- Lets a screw clamp a drone's motor boom to its wing without squeezing the wing's nylon hardpoint.
- Datum: flat top of the boom's pillar, 8 mm across with a 0.6 mm chamfer, tapped M4; z upward.
- Screw: M4 × 20 button head, 7.6 mm across, reaching 11 mm into the pillar.
- Hardpoint: a nylon post 18 mm across round the screw, to be bored to suit. It starts 2 mm below the datum.
- Clamping force about 2,000 N. With one rotor at full thrust, the wing and boom pull apart here by 223 N.
- Vibration, -20 to 45 °C.
- 200 a year.

Nylon under a tight screw creeps and the joint goes loose, so a metal tube has to carry the clamping force from screw head to pillar. It is turned from aluminium bar, a simple part to turn and part off.

The screw is 20 mm long and 11 of that is in the pillar, so the sleeve is 9 mm long. The bore is 4.5 mm and the shank 7 mm. Its chamfered lower end, a ring 4.5 to 6.4 mm across, stays on the pillar's flat top and has 16.3 mm². The 2,000 N gives 123 MPa there, about half of yield.

The pull between wing and boom passes through a flange, 11 mm across and 1.2 mm thick, that holds the nylon down. Outside a 7.2 mm hole it bears on 54 mm², so 223 N presses with 4 MPa.

CAD program (build123d, mm):

```python
"""Short crush sleeve."""

from build123d import *

BOOM_SCREWS = [(407, 35), (537, 20)]  # x, length
SCREW_REACH = 11
CRUSH_SLEEVES = [(7, 4.5, length - SCREW_REACH, 11, 1.2) for _, length in BOOM_SCREWS]  # the boom screws clamp metal only


def turned(profile):
    """A piece of revolution about z from (radius, z) corners."""
    with BuildPart() as piece:
        with BuildSketch(Plane.XZ):
            Polygon(*profile, align=None)
        revolve(axis=Axis.Z)
    return piece.part


def flanged_bush(shank, bore, length, flange, thickness):
    """Its flange's outer face is z = 0, and its shank points down."""
    return turned([(bore / 2, 0), (flange / 2, 0), (flange / 2, -thickness), (shank / 2, -thickness), (shank / 2, 0.3 - length), (shank / 2 - 0.3, -length), (bore / 2, -length)])


result = flanged_bush(*CRUSH_SLEEVES[1])
```
